A small bench press stands on two parallel rails, and each rail carries one post of its column. Measure from the rail's front end.
- The post is 20 × 20 mm and stands on top with its axis at 121 mm. Its lower end has an M5 thread, 15 mm deep.
- A corner bracket sits on top behind the post. Its leg is 18.5 mm long, and its M4 slot nut is at 142.5 mm.
- A plate is held on top by M4 slot nuts at 12 and 93.5 mm.
- Two feet, 3 mm thick, are held from below by M4 slot nuts, 20 mm from the front end and 14 mm from the rear end.
- All nuts fit a 5 mm slot.
- Pressing puts a bending moment of 5 N m on each rail at the post.
- Nothing may stand out below between the feet.
- Four are needed a year, for a dry laboratory bench.

Slot nuts on two faces and a 20 mm post point to standard 20 × 20 profile in 6063-T6. It is sawn to 156 mm, which leaves 6.5 mm behind the bracket's leg.

The only machining is the hole for the post's screw, 5.5 mm through at 121 mm. From below it is counterbored 9 mm wide and 7 mm deep. The slot is 6.35 mm deep, so the head passes it and bears on the core; on the slot's lips it would spread them. The head also stays inside the rail.

That leaves 13 mm under the head, so an M5 × 25 screw has 12 mm of its length in the post. When the post rocks on its rear edge, 10 mm from the screw, 5 N m pulls with 5000/10 = 500 N, which is light for M5.

CAD program (FreeCAD, mm):

```python
"""Base rail."""

import FreeCAD as App
import Part
from FreeCAD import Vector

PROFILE, PROFILE_CORNER, PROFILE_CORE = 20, 2, 4.2  # 20 x 20 profile, slot 5
SLOT_W, SLOT_LIP, SLOT_ROOM, SLOT_KNEE, SLOT_DEPTH = 5.2, 1.8, 11.5, 3.2, 6.35
RAIL_FRONT, RAIL_REAR = -111, 45
RAIL_L = RAIL_REAR - RAIL_FRONT
TIE_AT = PROFILE / 2 - RAIL_FRONT
TIE_SINK = 7
TIE_SINK_D = 9
CLEAR = {2.5: 2.9, 3: 3.4, 4: 4.5, 5: 5.5}
UP = Vector(0, 0, 1)
REAR = Vector(1, 0, 0)


def bore(at, way, d, depth):
    """A flat-bottomed hole from a face."""
    return Part.makeCylinder(d / 2, depth, at, way)


def profile_bar(length):
    bar = Part.makeBox(length, PROFILE, PROFILE, Vector(0, -PROFILE / 2, -PROFILE / 2))
    corners = [e for e in bar.Edges if e.BoundBox.XLength > length / 2]
    bar = bar.makeFillet(PROFILE_CORNER, corners)

    half = [(0, SLOT_W / 2), (-SLOT_LIP, SLOT_W / 2), (-SLOT_LIP, SLOT_ROOM / 2), (-SLOT_KNEE, SLOT_ROOM / 2), (-SLOT_DEPTH, SLOT_W / 2)]
    outline = half + [(x, -y) for x, y in reversed(half)]
    points = [Vector(0, PROFILE / 2 + x, y) for x, y in outline]
    slot = Part.Face(Part.makePolygon(points + points[:1])).extrude(REAR * length)
    for i in range(4):
        bar = bar.cut(slot.rotated(Vector(0, 0, 0), REAR, 90 * i))

    return bar.cut(Part.makeCylinder(PROFILE_CORE / 2, length, Vector(0, 0, 0), REAR))


part = profile_bar(RAIL_L)
part = part.cut(bore(Vector(TIE_AT, 0, -PROFILE / 2), UP, CLEAR[5], PROFILE))
part = part.cut(bore(Vector(TIE_AT, 0, -PROFILE / 2), UP, TIE_SINK_D, TIE_SINK))

result = part.removeSplitter()
Part.show(result)
```
